A 1.7 t carriage, load included, runs along a girder at 0.45 m/s and must be caught at each end if its switches fail. You design the piece that its rubber buffer strikes.

Datum: the centre of a steel pad on the girder's post. The pad is 76 wide and 100 high, with four M12 threads at 36 × 56. The buffer is 70 in diameter. Its centre is 97 to one side of the datum, and 13 below it at one end of the track but 13 above it at the other. It comes from the post's side, so it pushes your piece away from the pad. It yields about 35 mm. The carriage's drive may still be pushing meanwhile, with up to 2.2 kN.

The piece must come off so that the carriage can be run on to the track. It works outdoors. We need 24 a year, preferably all alike.

The blow is ½ × 1,700 × 0.45² = 172 J, and the drive adds up to 2.2 kN × 35 mm = 77 J. Over 35 mm of rising force these 249 J make a peak near 14.2 kN.

A flat plate bolted to the pad is enough: S355, 20 thick, cut by laser, drilled and painted against the weather. It runs from the pad's far edge to 125 on the buffer's side, so it catches all but the buffer's outer 7 mm. A height of 100 covers the buffer in both positions, which together span 96, so one piece serves both ends.

The load pulls the plate off its pad, so it bends at the nearer bolt row, 18 from the datum: 14.2 kN × 79 mm = 1,120 Nm. Two 13.5 holes leave 73 of width there, which gives 230 MPa against a yield of 345. Pivoting on the pad's far edge, each nearer bolt sees about 15 kN, which is light for M12.

The model, in FreeCAD:

```python
"""End stop."""

import FreeCAD as App
import Part
from FreeCAD import Vector

heavy = 20
clear = {5: 5.5, 6: 6.6, 8: 9, 10: 11, 12: 13.5, 16: 17.5, 20: 22, 24: 25}
stop_pad = (76, 100)
stop_reach = 125
stop_bolts = (36, 56)


def corners(w, h):
    return [(x * w / 2, y * h / 2) for x in (-1, 1) for y in (-1, 1)]


def holes(shape, d, places):
    return shape.cut([Part.makeCylinder(d / 2, heavy + 2, Vector(x, y, -1)) for x, y in places])


w, h = stop_pad
part = Part.makeBox(w / 2 + stop_reach, h, heavy, Vector(-stop_reach, -h / 2, 0))
upright = [e for e in part.Edges if e.BoundBox.ZLength > heavy / 2]
part = part.makeFillet(10, upright)
part = holes(part, clear[12], corners(*stop_bolts))

result = part
Part.show(result)
```
